Two piston rods push one table that already runs on a stiff guide, so each rod needs an end fitting that passes on force along the stroke but lets the rod sit up to 0.3 mm off line. The fitting hangs in the table's end plate: from the plate's rear face forwards there is a slot 6.6 mm wide and open at the bottom for 5.5 mm, then a 9.6 mm recess for another 2.5 mm up to a tool face that must stay clear. The 5.96 mm rod ends 1.1 mm behind the rear face with an M3 thread 8.5 mm deep; the air gives 79 N push and 59 N pull, a stop up to 250 N, and 4,000 fittings are needed a year.

The fitting is a spool, turned from 303 stainless bar in two set-ups. A 6 mm neck in the 6.6 mm slot gives the 0.3 mm of side freedom. The neck is 5.7 mm long round the 5.5 mm web, so the flanges slide on the plate with 0.2 mm of play and never clamp it.

Both flanges are 9 mm across. The rear one is 1.8 mm thick and has a recess 6 mm wide and 0.8 mm deep that centres the rod's end. The front one, 2.2 mm thick, takes the 90 degree countersink of an M3 screw and ends 0.2 mm behind the tool face at mid-play.

One M3 x 16 screw through the middle holds the spool on the rod with 7.1 mm of thread. A 250 N stop pulls on this screw: over its 5 mm² of thread section that is 50 MPa.

The model, in build123d:

```python
"""Floating bushing. Its rear end is at z = 0, 1.9 mm behind the plate's rear face at mid-play; +z points forwards."""

import math
from collections import namedtuple
from build123d import *

Thread = namedtuple("Thread", "d pitch")
M2_5 = Thread(2.5, 0.45)
M3 = Thread(3, 0.5)
M4 = Thread(4, 0.7)
CLEAR = {M2_5: 2.7, M3: 3.4, M4: 4.5}
SUNK_HEAD = {M2_5: 4.7, M3: 6.72}  # ISO 7046 and ISO 10642
DRILL_POINT = 140
LEAD = 0.3  # chamfer at the mouths of holes and seats, and on the edges of blocks
FORK_WEB = 5.5
ROD_D = 6
BUSH_D, BUSH_NECK_D, BUSH_FLANGE, BUSH_FLOAT = 9, 6, 2.2, 0.2
BUSH_PILOT = 0.8  # the rod's end sits in this recess
BUSH_NECK = FORK_WEB + BUSH_FLOAT
BUSH_COLLAR = 1.8
BUSH_L = BUSH_COLLAR + BUSH_NECK + BUSH_FLANGE
DOWN = (180, 0, 0)


def outline(corners):
    """A face through corners (u, v), or (u, v, radius) where they are rounded."""
    with BuildSketch() as face:
        with BuildLine():
            Polyline([c[:2] for c in corners], close=True)
        make_face()
        for u, v, radius in (c for c in corners if len(c) == 3):
            fillet(face.vertices().sort_by_distance((u, v, 0))[0], radius)
    return face.sketch


def turned(profile):
    """A solid of revolution about z through (diameter, z)."""
    with BuildPart() as solid:
        with BuildSketch(Plane.XZ):
            add(outline([(d / 2, *rest) for d, *rest in profile]))
        revolve(axis=Axis.Z)
    return solid.part


def point(d):
    """Length of a drill's point."""
    return d / 2 / math.tan(math.radians(DRILL_POINT / 2))


def hole(*steps, lead=LEAD, pointed=False, exit_lead=0):
    """The room of a hole from z = 0 down, through steps (diameter, depth)."""
    mouth, (last, end) = steps[0][0], steps[-1]
    profile = [(0, 0), (mouth + 2 * lead, 0), (mouth, -lead)]
    for (d, depth), (smaller, _) in zip(steps, steps[1:]):
        profile += [(d, -depth), (smaller, -depth)]
    profile += [(last, exit_lead - end), (last + 2 * exit_lead, -end)] if exit_lead else [(last, -end)]
    return turned(profile + [(0, -end - point(last) * pointed)])


BUSH_PROFILE = [(BUSH_D - 2 * LEAD, 0), (BUSH_D, LEAD), (BUSH_D, BUSH_COLLAR), (BUSH_NECK_D, BUSH_COLLAR), (BUSH_NECK_D, BUSH_COLLAR + BUSH_NECK),
                (BUSH_D, BUSH_COLLAR + BUSH_NECK), (BUSH_D, BUSH_L - LEAD), (BUSH_D - 2 * LEAD, BUSH_L)]

with BuildPart() as bushing:
    add(turned([(0, 0), *BUSH_PROFILE, (0, BUSH_L)]))
    with Locations((0, 0, BUSH_L)):
        CounterSinkHole(CLEAR[M3] / 2, SUNK_HEAD[M3] / 2, counter_sink_angle=90)
    with Locations(Location((0, 0, 0), DOWN)):
        add(hole((ROD_D, BUSH_PILOT)), mode=Mode.SUBTRACT)

result = bushing.part
```
